Design the clockwise propeller (seen from above) of a 19 g indoor quadcopter. Heights are from the top of the motor's can.
- It must lift 0.1 N at 30,000 rpm, for no more than the motor's rated 0.55 mN m.
- The motor shaft is 0.8 mm in diameter and stands out 6 mm.
- The shaft passes a collar with a 3.7 mm bore that ends at 6.4 mm. Below, a fixed plug fills the space up to 2.2 mm.
- The next motor is 40 mm away and carries a propeller of the same size.
- Nothing may stand higher than 14 mm.
- Owners pull it off and press on a spare by hand. In a crash it should slip or bend, not shatter.
- 400,000 are needed a year.

Lift grows with the fourth power of diameter, so the blades take nearly all the room: 18.9 mm radius, which leaves 2.2 mm between neighbouring tips. At an estimated thrust coefficient of 0.16 that gives 0.16 x 1.2 x 500² x 0.0378⁴ = 0.098 N, 2% short on paper, for about 0.42 mN m, both to be tested. The chord is widest, 7.25 mm, at 12 to 14 mm out, and the pitch falls from 20 to 17 degrees.

PP bends in a crash, and injection moulding suits the volume. The blades are up to 0.85 mm thick with 0.4 mm edges so that the plastic fills them.

A slim stem, 3 mm at its foot, starts 2.3 mm above the can and carries the blades over the collar. Its bore is 3.7 mm deep, and its floor stops on the shaft's end, which sets the height. Three crush ribs bite 0.05 mm into the shaft's line: enough grip to drive, yet it comes off by hand.

The part in CadQuery (millimetres):

```python
"""Orange propeller."""

from math import cos, radians, sin, tan
import cadquery as cq

DRAFT = 1
POD_TOP = 20.2
GRIPS = 3
HUB_Z, HUB_TOP, BLADE_Z = 22.5, 31.0, 29.0
STEM_R, HEAD_R, HEAD_LOW, HEAD_HIGH = 1.5, 1.9, 27.9, 29.7
DIMPLE_R, DIMPLE_DEEP = 0.55, 0.15          # round the gate
BORE_D = 0.82                               # for the 0.8 shaft, whose end stops on the bore's floor
SPLINE_R, SPLINE_BITE, SPLINE_Z = 0.15, 0.05, 0.6           # three crush ribs in that bore grip the shaft
BLADE_T, BLADE_EDGE = 0.85, 0.4             # thick enough for PP to fill
BLADE_R, ROOT_PITCH, TIP_PITCH = 18.9, 20, 17
BLADE = [(radius, chord, ROOT_PITCH + (TIP_PITCH - ROOT_PITCH) * radius / BLADE_R) for radius, chord in (      # radius, chord, pitch angle
    (0.9, 3.0), (2.5, 3.75), (4, 4.45), (6, 5.4), (8, 6.25), (10, 6.9), (12, 7.25), (14, 7.25), (15.5, 6.9), (16.8, 6.15), (17.8, 5.0), (18.5, 3.5), (BLADE_R, 1.8))]
SHAFT_D = 0.8
SHAFT_OUT = 6
BORE_DEEP = POD_TOP + SHAFT_OUT - HUB_Z


def lean(height, angle=DRAFT):
    return height * tan(radians(angle))


def turned(*outline):
    """A solid of revolution about Z from (radius, z) corners."""
    return cq.Workplane("XZ").polyline(outline).close().revolve(360, (0, 0, 0), (0, 1, 0))


def blade_section(radius, chord, pitch):
    """The blade's outline at a radius, with x along the chord towards the trailing edge."""
    angle = radians(pitch)
    plane = cq.Plane(origin=(radius, 0, BLADE_Z - HUB_Z), xDir=(0, cos(angle), -sin(angle)), normal=(1, 0, 0))
    land = BLADE_EDGE / 2
    lead = chord / 2 - land
    crest = (BLADE_T - BLADE_EDGE) * min(1, chord / 5)
    return (
        cq.Workplane(plane)
        .moveTo(lead, land)
        .threePointArc((chord / 2, 0), (lead, -land))
        .lineTo(-lead, -land)
        .threePointArc((-chord / 2, 0), (-lead, land))
        .threePointArc((0, land + crest), (lead, land))
        .close()
        .val()
    )


def make_orange_propeller():
    """Turns clockwise, seen from above. The hub's underside is at z = 0."""
    blade = cq.Workplane(obj=cq.Solid.makeLoft([blade_section(*section) for section in BLADE]))

    low, high, top = HEAD_LOW - HUB_Z, HEAD_HIGH - HUB_Z, HUB_TOP - HUB_Z
    hub = (
        cq.Workplane("XZ")
        .moveTo(0, top)
        .lineTo(0, BORE_DEEP)
        .lineTo(BORE_D / 2, BORE_DEEP)
        .lineTo(BORE_D / 2, 0.3)
        .lineTo(BORE_D / 2 + 0.2, 0)
        .lineTo(STEM_R, 0)
        .lineTo(STEM_R + lean(low), low - 0.4)
        .lineTo(HEAD_R, low)
        .lineTo(HEAD_R, high)
        .ellipseArc(HEAD_R, top - high, 0, 90)
        .close()
        .revolve(360, (0, 0, 0), (0, 1, 0))
    )
    dimple = turned((0, top - DIMPLE_DEEP), (DIMPLE_R - 0.1, top - DIMPLE_DEEP), (DIMPLE_R, top), (0, top))
    rib = turned((0, SPLINE_Z), (0.03, SPLINE_Z), (SPLINE_R, SPLINE_Z + 0.5), (SPLINE_R, BORE_DEEP + 0.1), (0, BORE_DEEP + 0.1))
    ribs = (
        cq.Workplane("XY")
        .polarArray(SHAFT_D / 2 - SPLINE_BITE + SPLINE_R, 0, 360, GRIPS)
        .eachpoint(lambda loc: rib.val().moved(loc))
    )
    return (
        hub.cut(dimple)
        .union(ribs)
        .union(blade)
        .union(blade.rotate((0, 0, 0), (0, 0, 1), 180))
    )


result = make_orange_propeller()
```
